Three leads arrive above a hollow spindle that turns 170° each way, and they must not rub on anything that moves. Heights count from the fixed yoke's top, x and y from the spindle's axis. The spindle ends at 20.5 mm with a 12 mm bore. Its nut, 28 mm across, reaches 20.3 mm, and a vane below the nut sweeps a radius of 24 mm. The yoke has M2.5 threads at (−24, 15) and (29, 2). All leads come from −x. A motor lead of 2.4 mm and a switch lead of 2 mm go down the bore, with plugs already on that pass 12 mm but not 8. Another 2 mm lead crosses to a switch on the +x side, whose body starts at y = 12. A cover's roof lies 25 mm up at y = −7 and 28 mm up at y = 15. The only load is the leads' own drag. 200 a year.

The leads need a fixed support above the turning nut, so this is a bridge on two 6 mm legs, which stand outside the vane's sweep by at least 1.3 mm. The face that the leads lie on is 22.8 mm above the yoke. Over the nut its underside is hollowed to keep 1 mm of air.

In the middle a spout, 10.4 mm outside and 8 mm inside, dips 6.5 mm into the spindle with 0.8 mm of clearance all round. The leads are meant to run down inside it, clear of the spindle's upper edge; its mouth is flared where they bend. The plugs would not pass the spout, so a slit down its side lets the leads in sideways. It faces +x, the way both spring as they bend down. At 2.8 mm, 0.4 mm wider than the thicker lead, it would also let them out again, and one could slip through and rub on the turning spindle. The slit is therefore 1.6 mm wide, 0.4 mm less than the thinner lead; the leads are loose cores in a braided sleeve, and are pressed through it flat, one at a time.

Bars at x = −18.5 and 22.5 take cable ties, and between them a snap groove guides the crossing lead. Spout, slit, groove and hollow in one small piece suit powder printing in PA12.

The model, in CadQuery:

```python
"""Lead bridge. The yoke's top, from which the brief counts heights, lies at z = 52 here; x and y count from the spindle's axis."""

import cadquery as cq

CLEAR = {2.5: 2.9, 3: 3.4, 4: 4.5, 5: 5.5}
LEAD_IN = 0.4
FLAG_T = 0.8
YOKE_Z = (3, 52)
HUB_D = 28
HUB_TOP = 66.5
NUT_T = 5
SPINDLE_BORE = 12
MOTOR_LEAD = 2.4
SWITCH_LEAD = 2
TIE_W = 2.5
TIE_BAR = (4, 3.3)
CLIP = (4.8, 2.6)
BRIDGE_Z = 74.8
BRIDGE_LEGS = [(-24, 15), (29, 2)]
BRIDGE_LEG_D = 6
BRIDGE_TIES = (-18.5, 22.5)
BUNDLE_Y, BUNDLE_PITCH, BRIDGE_CLIP, BRIDGE_GAP = 6.2, (MOTOR_LEAD + SWITCH_LEAD) / 2, (-9, 18), 1  # side by side, toward +y, lie the switch lead and the motor lead for the bore, and the crossing lead
SPOUT_D, SPOUT_BORE, SPOUT_Z, SPOUT_RIM, SPOUT_FLARE = SPINDLE_BORE - 1.6, 8, 66, 14, 1.2
SPOUT_SLIT = 1.6  # narrower than either lead, so that it keeps them in; they are pressed through it flat


def level(z):
    return cq.Workplane("XY", origin=(0, 0, z))


def block(xs, ys, zs):
    size = [abs(b - a) for a, b in (xs, ys, zs)]
    return cq.Workplane("XY").box(*size).translate((sum(xs) / 2, sum(ys) / 2, sum(zs) / 2))


def lead_clip(long):
    """A snap groove along x for a switch's lead, on z = 0."""
    bore = SWITCH_LEAD + 0.2
    groove = cq.Workplane("YZ").center(0, SWITCH_LEAD / 2).circle(bore / 2).extrude(long)
    mouth = block((0, long), (-0.4 * SWITCH_LEAD, 0.4 * SWITCH_LEAD), (SWITCH_LEAD / 2, SWITCH_LEAD / 2 + CLIP[1]))
    return block((0, long), (-CLIP[0] / 2, CLIP[0] / 2), (0, CLIP[1])).cut(groove).cut(mouth)


LANE_Y, BUNDLE_W = BUNDLE_Y + BUNDLE_PITCH, MOTOR_LEAD + 2 * SWITCH_LEAD


def bridge_plate(low, high):
    """From leg to leg, with a bar for each tie and a rim round the spout."""
    (left_x, left_y), (right_x, right_y), leg = *BRIDGE_LEGS, BRIDGE_LEG_D / 2
    front, fan = BUNDLE_Y - BUNDLE_W / 2, BRIDGE_TIES[0] + TIE_W
    outline = [
        (left_x - leg, front),
        (fan, front),
        (0, -SPOUT_D / 2),
        (0, LANE_Y),
        (fan, LANE_Y),
        (fan, front + BUNDLE_W),
        (left_x + leg, front + BUNDLE_W),
        (left_x + leg, left_y),
        (left_x - leg, left_y),
    ]
    plate = level(low).polyline(outline).close().extrude(high - low)
    plate = plate.union(level(low).circle(SPOUT_RIM / 2).extrude(high - low))
    for start, end, wide in ((fan, BRIDGE_TIES[1] - TIE_W, CLIP[0]), (fan, right_x + leg, TIE_BAR[0])):
        plate = plate.union(block((start, end), (LANE_Y - wide / 2, LANE_Y + wide / 2), (low, high)))
    return plate.union(block((right_x - leg, right_x + leg), (right_y, LANE_Y), (low, high)))


low = BRIDGE_Z - TIE_BAR[1]
leg_length = BRIDGE_Z - YOKE_Z[1]

# the spout's bore, with its lead-in below and its flare on top
spout_bore = (
    cq.Workplane("XZ")
    .polyline([
        (0, SPOUT_Z),
        (SPOUT_BORE / 2 + LEAD_IN, SPOUT_Z),
        (SPOUT_BORE / 2, SPOUT_Z + LEAD_IN),
        (SPOUT_BORE / 2, BRIDGE_Z - SPOUT_FLARE),
        (SPOUT_BORE / 2 + SPOUT_FLARE, BRIDGE_Z),
        (0, BRIDGE_Z),
    ])
    .close()
    .revolve(360, (0, 0), (0, 1))
)

result = (
    bridge_plate(low, BRIDGE_Z)
    .union(level(YOKE_Z[1]).pushPoints(BRIDGE_LEGS).circle(BRIDGE_LEG_D / 2).extrude(leg_length))
    .cut(level(low).circle((HUB_D + 3 * BRIDGE_GAP) / 2).extrude(HUB_TOP + FLAG_T + NUT_T + BRIDGE_GAP - low))
    .union(level(SPOUT_Z).circle(SPOUT_D / 2).extrude(BRIDGE_Z - SPOUT_Z))
    .cut(spout_bore)
    .cut(block((0, SPOUT_RIM), (-SPOUT_SLIT / 2, SPOUT_SLIT / 2), (SPOUT_Z, BRIDGE_Z)))
    .union(lead_clip(BRIDGE_CLIP[1] - BRIDGE_CLIP[0]).translate((BRIDGE_CLIP[0], LANE_Y, BRIDGE_Z)))
    .cut(level(YOKE_Z[1]).pushPoints(BRIDGE_LEGS).circle(CLEAR[2.5] / 2).extrude(leg_length))
)
```
